A motor's winding wire has to be joined to its driver board at six places, which makes 120,000 of these a year. Heights run from the bottom of the socket that holds the part.

- Socket: plastic, 2.98 × 0.78 mm, 3 mm deep, open at the top. The part is pushed in and must stop at the right height.
- Wire: 0.67 mm enamelled copper, unbroken from coil to coil. It is led across the part by the winding machine and then fused under an electrode, without stripping.
- Board: underside at 8, 1.6 mm thick, with a 1.7 mm hole centred 1.3 mm to one side of the socket's middle. The joint is soldered.
- Current: 2.6 A continuous, 6.4 A peak.
- The surroundings reach about 100 C.

One small piece must grip plastic, catch a wire and take solder. Brass strip 0.8 mm thick does all three: it conducts, folds without cracking and tins well. At 120,000 a year it is stamped on a carrier, with the hook curled in the same die.

The foot is 3 mm wide, a 0.02 mm press in the socket. Above it the body widens to 3.8 mm, and the two shoulders stop it on the socket's top. The foot is 2.8 mm long, which leaves 0.2 mm free below it. At 3 mm, exactly the socket's depth, a slightly shallow socket or a shaving of plastic under the foot would hold the shoulders off.

From the body rise two arms, 1 mm apart. One is the solder tail, 1.2 mm wide. Its diagonal of 1.44 mm passes the 1.7 mm hole, and it ends at 11 mm, 1.4 mm above the board. At 2.6 A it carries 2.7 A/mm². The other arm is 1.6 mm wide and folds over into a hook with a 1.4 mm opening. The wire is led in under the hook's free end, and the electrode then closes the hook on it.

The part in FreeCAD (millimetres):

```python
"""Terminal pin. It lies along y, with the hook folded over toward +z."""

import FreeCAD as App
import Part
from FreeCAD import Vector

PIN_T = 0.8
PIN_FOOT_W, PIN_FOOT_L, PIN_BODY_L, PIN_L, PIN_TAIL_W, PIN_CHAMFER = 3, 3, 5, 11, 1.2, 0.3  # the foot's barbs are drawn plain
PIN_FOOT_PLAY = 0.2  # between the foot's end and the socket's bottom at y = 0, so that the shoulders land first
HOOK_W, HOOK_GAP, HOOK_Y, HOOK_R, HOOK_LEG = 1.6, 1, 5.8, 0.7, 2  # drawn as stamped, before the electrode closes it
PIN_W = HOOK_W + HOOK_GAP + PIN_TAIL_W


def terminal_outline(tang_end):
    """The flat, from the foot round by the solder tail to the tang, which ends at that length."""
    foot, half, c, toe = PIN_FOOT_W / 2, PIN_W / 2, PIN_CHAMFER, PIN_FOOT_PLAY
    tail, tang = half - PIN_TAIL_W, HOOK_W - half
    return [(foot - c, toe), (foot, toe + c), (foot, PIN_FOOT_L), (half, PIN_FOOT_L), (half, PIN_L - c), (half - c, PIN_L), (tail + c, PIN_L), (tail, PIN_L - c), (tail, PIN_BODY_L),
            (tang, PIN_BODY_L), (tang, tang_end), (-half, tang_end), (-half, PIN_FOOT_L), (-foot, PIN_FOOT_L), (-foot, toe + c), (c - foot, toe)]


points = [Vector(x, y, 0) for x, y in terminal_outline(HOOK_Y)]
flat = Part.Face(Part.makePolygon(points + points[:1])).extrude(Vector(0, 0, PIN_T))


def hook_point(y, z):
    return Vector(-PIN_W / 2, y, z)


mid = PIN_T + HOOK_R
top = 2 * mid
outer_start, outer_end = hook_point(HOOK_Y, 0), hook_point(HOOK_Y, top)
inner_start, inner_end = hook_point(HOOK_Y, top - PIN_T), hook_point(HOOK_Y, PIN_T)
leg_top, leg_bottom = hook_point(HOOK_Y - HOOK_LEG, top), hook_point(HOOK_Y - HOOK_LEG, top - PIN_T)
profile = Part.Wire([
    Part.Arc(outer_start, hook_point(HOOK_Y + mid, mid), outer_end).toShape(),
    Part.LineSegment(outer_end, leg_top).toShape(),
    Part.LineSegment(leg_top, leg_bottom).toShape(),
    Part.LineSegment(leg_bottom, inner_start).toShape(),
    Part.Arc(inner_start, hook_point(HOOK_Y + HOOK_R, mid), inner_end).toShape(),
    Part.LineSegment(inner_end, outer_start).toShape(),
])
hook = Part.Face(profile).extrude(Vector(HOOK_W, 0, 0))

result = flat.fuse(hook).removeSplitter()
Part.show(result)
```
